At the hot end of an air heater, a wide tube has to feed a narrow one. Your part joins them. It belongs to the narrow tube for good, while the wide tube pulls off for service.

Datum: the end of the wide tube, on the common axis; plus is downstream.
- Wide tube: stainless, 48 outside, 46 bore. It is slit lengthwise, and a clamp 6 mm wide closes its last 6 mm on your part.
- Narrow tube: stainless, 28 outside, 2 wall. It starts at about +1.
- Inside the wide tube a mica ring, 40 to 44 diameter, ends at -6.2. Your part must stop it from moving more than a few tenths.

Air at up to 350 °C passes, at about 3 kPa. The joint also steadies the heater, which weighs about 1 kg with its blower. We build 3,000 a year.

The part is round throughout, so I turn it from stainless 304, which takes the heat and welds to the narrow tube without a mismatch in expansion.

A plug 45.8 mm across enters the 46 mm bore: loose enough to slide on, and the clamp has only 0.2 mm to close. The plug is 6 mm long, so nearly the whole width of the clamp has metal under it. A shoulder of 48 mm stops the tube's end, which sets the depth every time.

The plug's end face, at -6, lies 0.2 from the mica ring. The plug is bored to 41.8, so that face overlaps the ring and still leaves the air a wide way. An end wall 2 mm thick has a 28 mm hole for the narrow tube, with its full thickness to weld against. Chamfers of 0.8 lead the plug in and ease the outer edge.

The part in OpenSCAD (millimetres):

```openscad
// Elbow cap.

$fn = 96;

HEATER_D = 48;
HEATER_T = 1;
ELBOW_D = 28;
ELBOW_CAP = 3;
ELBOW_PLUG = 6;
CAP_WALL = 2;
CAP_EDGE = 0.8;
PLUG_PLAY = 0.2;

// A round piece, revolved about z; the profile's points are [diameter, z].
module revolved(profile) {
    rotate_extrude()
        polygon([for (p = profile) [p[0] / 2, p[1]]]);
}

plug = HEATER_D - 2 * HEATER_T - PLUG_PLAY;
floor_z = ELBOW_CAP - CAP_WALL;

outside = [
    [plug - 2 * CAP_EDGE, -ELBOW_PLUG],
    [plug, -ELBOW_PLUG + CAP_EDGE],
    [plug, 0],
    [HEATER_D, 0],
    [HEATER_D, ELBOW_CAP - CAP_EDGE],
    [HEATER_D - 2 * CAP_EDGE, ELBOW_CAP]
];
inside = [
    [ELBOW_D, ELBOW_CAP],
    [ELBOW_D, floor_z],
    [plug - 2 * CAP_WALL, floor_z],
    [plug - 2 * CAP_WALL, -ELBOW_PLUG]
];

revolved(concat(outside, inside));
```
